An electronics box on an outdoor wheelchair is closed at each end by a screwed plate. A seal between plate and box should keep splashes out of the joint.

From the centre of the end face:
- The end plate is 160 x 75 mm, 1.21 mm thick, with 2.7 mm corner radii and 4.5 mm holes at ±68, ±28.5 mm.
- Behind it, the box offers flanges 16 mm deep along the top and bottom. At the sides there is only the edge of a 1.21 mm wall.
- The plate must come off for service without the seal dropping out.
- Rain, disinfectant wipes; no pressure.
- 400 needed a year.

Only splashes have to be kept out, so a flat seal will do. EPDM stands up to weather and water-based disinfectants. I cut it by laser from 0.5 mm sheet, which needs no die at 400 a year.

The outline and the four holes follow the end plate, so the two line up by eye and can be glued together. The seal then comes away with the plate.

The window is 146 x 43 mm. That leaves 16 mm at top and bottom, the full depth of the flanges, with the screws well inside the rubber. At the sides 7 mm remains: the wall's edge needs far less, but a narrower strip would stretch and wander while it is being glued.

CAD program (CadQuery, mm):

```python
"""Box gasket."""

import cadquery as cq

SHEET_T, SHEET_R = 1.21, 1.5  # 5052 sheet and its inner bend radius
CLEAR = {3: 3.4, 4: 4.5, 5: 5.5, 6: 6.6, 8: 9}
BOX_W = 160
BOX_H = 75
BOX_FLANGE = 16
END_SCREW_X, END_SCREW_Z, GASKET_T = 68, 9, 0.5
BEND_ZONE = SHEET_T + SHEET_R


def box_end_plate(thickness):
    return (
        cq.Workplane("XY")
        .rect(BOX_W, BOX_H)
        .extrude(thickness)
        .edges("|Z")
        .fillet(BEND_ZONE)
        .faces(">Z")
        .workplane(origin=(0, 0, thickness))
        .rarray(2 * END_SCREW_X, BOX_H - 2 * END_SCREW_Z, 2, 2)
        .hole(CLEAR[4])
    )


opening = (
    cq.Workplane("XY")
    .rect(BOX_W - 14, BOX_H - 2 * BOX_FLANGE)
    .extrude(GASKET_T)
    .edges("|Z")
    .fillet(3)
)

gasket = box_end_plate(GASKET_T).cut(opening)

result = gasket
```
